- Needed: the back of a sealed scanner, from which the scanner hangs and which cools its processor. 4,000 a year.
- Datum: middle of the housing's rear face; x away from the ports, z towards the bracket.
- Housing: 78 × 66 mm, corner radius 7.5. M3 × 20 screws at (±33.5, ±26.5), threads starting at z −10.
- Gasket, kept in this cover: 1.2 wide, 2.1 at the nubs that hold it in its groove, 1.5 high, centred on x ±36.4 and y ±30.4, 3.8 mm inside the screws; squeeze 15 to 30%.
- Bracket: 3 mm plate, underside at z 8, with an 8.6 mm pivot hole at (−7, 0). Four M4 screws on a 41 mm square about it reach 6.2 mm below the underside.
- Main board: top at z −5; M2.5 screws at (−17, ±23.5) and (27, ±16), reaching 6.4 mm above it.
- Processor: top at z −2, centred at (6, 0), 2.5 W, under a 16 × 16 × 1.5 mm thermal pad.
- Load: 18 N sideways, 57 mm below the bracket.
- IP67.

Heat and hanging load both pass through this piece, so it is metal: aluminium A380, die-cast, drilled, tapped and powder-coated.

A hollow pedestal comes down to 1.2 mm above the processor and squeezes the pad by 20%. It is cored from outside, so its wall stays 2.5 mm like the roof.

Every thread in this cover is blind, so no screw can leak. The M4 bosses hold 7.5 mm of thread and end 1.2 mm above the board. The knock gives 18 × 57 = 1,030 Nmm, only 13 N on each of the two screws that pull. Four more bosses carry the board.

A spigot 8 mm across centres the scanner in the bracket. At 2.5 mm high it stays below the plate's upper face.

The gasket's groove is 1.2 mm deep, which gives 20% squeeze when metal meets metal. Cover screws sit in wells 3 mm above the joint, so they reach 7 mm into their threads.

The part in CadQuery (millimetres):

```python
"""Rear cover. The brief's datum, the middle of the housing's rear face, lies at z = 49 here."""

from math import atan2, degrees, radians, sqrt, tan
import cadquery as cq


def four(x, y, centre=0):
    """The corners of a rectangle whose centre lies on the x axis."""
    return [(centre + i * x, j * y) for i in (-1, 1) for j in (-1, 1)]


PITCH = {2: 0.4, 2.5: 0.45, 3: 0.5, 4: 0.7, 12: 1}
TAP_DRILL = {2: 1.6, 2.5: 2.05, 3: 2.5, 4: 3.3, 12: 11}
CLEARANCE = {2: 2.4, 2.5: 2.9, 3: 3.4, 4: 4.5, 5: 5.5}
LENGTH, WIDTH, HEIGHT, CORNER = 78, 66, 57, 7.5
REAR_SEAM = 49
WALL = 2.5
COVER_SCREWS = four(33.5, 26.5)
COUNTERBORE, SCREW_SEAT = 6.4, 3
SEAL_HALF, SEAL_ROUND_SCREW, SEAL_CORNER = (36.4, 30.4), 3.8, 2.8
GROOVE_W = 1.9
GROOVE_D = 1.2
GROOVE_DRAFT = 5
BOSS_D = 5.6
BOSS_DRAFT = 2
REAR_BEVEL, REAR_ROOM = (3.5, 3), (34.3, 28.3, 36.5)
PIVOT_X, PIVOT_D, PIVOT_H, HANG_HALF = -7, 8, 2.5, 20.5
HANG_SCREWS, HANG_THREAD = four(HANG_HALF, HANG_HALF, PIVOT_X), 7.5
MAIN_T = 1.6
MAIN_Z = 42.4
MAIN_TOP = MAIN_Z + MAIN_T
MAIN_SCREWS, MAIN_THREAD = [(-17, -23.5), (-17, 23.5), (27, -16), (27, 16)], 7.5
MODULE_X = 6
MODULE_H = 3
HEAT_PAD = 16
HEAT_GAP = 1.2


def octagon(size, corner=4):
    """size: half length, half width, and how far out the cut corners lie."""
    a, b, n = size
    x, y = n * sqrt(2) - b, n * sqrt(2) - a
    points = [(a, -y), (a, y), (x, b), (-x, b), (-a, y), (-a, -y), (-x, -b), (x, -b), (a, -y)]
    return cq.Sketch().polygon(points).vertices().fillet(corner).reset()


def rounded(length, width, radius):
    return cq.Sketch().rect(length, width).vertices().fillet(radius).reset()


def seal_line(grow):
    a, b = (v + grow for v in SEAL_HALF)
    r = SEAL_ROUND_SCREW - grow
    c, d = (v - r for v in COVER_SCREWS[-1])
    points = [
        (a, -d), (a, d), (c, d), (c, b), (-c, b), (-c, d), (-a, d),
        (-a, -d), (-c, -d), (-c, -b), (c, -b), (c, -d), (a, -d),
    ]
    return (
        cq.Sketch()
        .polygon(points)
        .vertices("not (>X or <X or >Y or <Y)")
        .fillet(r)
        .reset()
        .vertices(">X or <X or >Y or <Y")
        .fillet(SEAL_CORNER + grow)
        .reset()
    )


def seal_plug(grow, draft):
    """All within the seal line, as deep as the groove; its side moves out by draft."""
    top = seal_line(grow + draft).moved(cq.Location(cq.Vector(0, 0, GROOVE_D)))
    return level(REAR_SEAM).placeSketch(seal_line(grow), top).loft(ruled=True)


def turned(*profile):
    """A body of revolution about z, from (radius, z) corners."""
    return cq.Workplane("XZ").polyline(profile).close().revolve(360, (0, 0, 0), (0, 1, 0))


def drill_depth(size, thread):
    return thread + 3 * PITCH[size]


def blind_thread(size, thread):
    """What drill and tap take out of a blind hole that runs along -z."""
    r, depth = TAP_DRILL[size] / 2, drill_depth(size, thread)
    return turned((0, 0), (0, -depth - r / tan(radians(59))), (r, -depth), (r, -thread), (size / 2, -thread), (size / 2, 0))


def level(z, x=0):
    return cq.Workplane("XY", origin=(x, 0, z))


def rear_casting():
    ceiling, pedestal = HEIGHT - WALL, MAIN_TOP + MODULE_H + HEAT_GAP
    cover = (
        level(REAR_SEAM)
        .placeSketch(rounded(LENGTH, WIDTH, CORNER))
        .extrude(HEIGHT - REAR_SEAM - REAR_BEVEL[1], taper=2)
        .faces(">Z")
        .wires()
        .toPending()
        .extrude(REAR_BEVEL[1], taper=degrees(atan2(*REAR_BEVEL)))
    )
    cover = cover.cut(
        level(REAR_SEAM + SCREW_SEAT)
        .pushPoints(COVER_SCREWS)
        .circle(COUNTERBORE / 2)
        .extrude(HEIGHT - REAR_SEAM, taper=-3)
    )

    # Room, gasket groove, bosses and the hollow pedestal over the processor
    cover = cover.cut(level(REAR_SEAM).placeSketch(octagon(REAR_ROOM)).extrude(ceiling - REAR_SEAM, taper=5))
    cover = cover.union(
        level(HEIGHT - drill_depth(4, HANG_THREAD) - 2.2)
        .pushPoints(HANG_SCREWS)
        .circle(3.3)
        .extrude(drill_depth(4, HANG_THREAD), taper=-BOSS_DRAFT)
    )
    cover = cover.union(
        level(MAIN_TOP)
        .pushPoints(MAIN_SCREWS)
        .circle(BOSS_D / 2)
        .extrude(ceiling - MAIN_TOP, taper=-BOSS_DRAFT)
    )
    cover = cover.union(
        level(pedestal, MODULE_X)
        .placeSketch(rounded(HEAT_PAD + 1, HEAT_PAD + 1, 3))
        .extrude(ceiling - pedestal, taper=-4)
    )
    cover = (
        cover.edges()
        .filter(lambda e: abs(e.BoundingBox().zmin - ceiling) + abs(e.BoundingBox().zmax - ceiling) < 0.01)
        .fillet(0.6)
    )
    cover = cover.cut(
        level(pedestal + WALL, MODULE_X)
        .placeSketch(rounded(HEAT_PAD - 4, HEAT_PAD - 4, 1.5))
        .extrude(HEIGHT - pedestal, taper=-4)
        .faces("<Z")
        .edges()
        .fillet(0.8)
    )
    draft = GROOVE_D * tan(radians(GROOVE_DRAFT))
    cover = cover.cut(seal_plug(GROOVE_W / 2, -draft).cut(seal_plug(-GROOVE_W / 2, draft)))

    # Spigot on which the scanner turns
    spigot = turned((0, 0), (PIVOT_D / 2, 0), (PIVOT_D / 2 - 0.1, PIVOT_H - 0.5), (PIVOT_D / 2 - 0.6, PIVOT_H), (0, PIVOT_H))
    return cover.union(spigot.translate((PIVOT_X, 0, HEIGHT)))


cover = rear_casting().cut(
    level(REAR_SEAM).pushPoints(COVER_SCREWS).circle(CLEARANCE[3] / 2).extrude(HEIGHT - REAR_SEAM)
)
hang_thread = blind_thread(4, HANG_THREAD)
for x, y in HANG_SCREWS:
    cover = cover.cut(hang_thread.translate((x, y, HEIGHT)))
main_thread = blind_thread(2.5, MAIN_THREAD).rotate((0, 0, 0), (1, 0, 0), 180)
for x, y in MAIN_SCREWS:
    cover = cover.cut(main_thread.translate((x, y, MAIN_TOP)))

result = cover
```
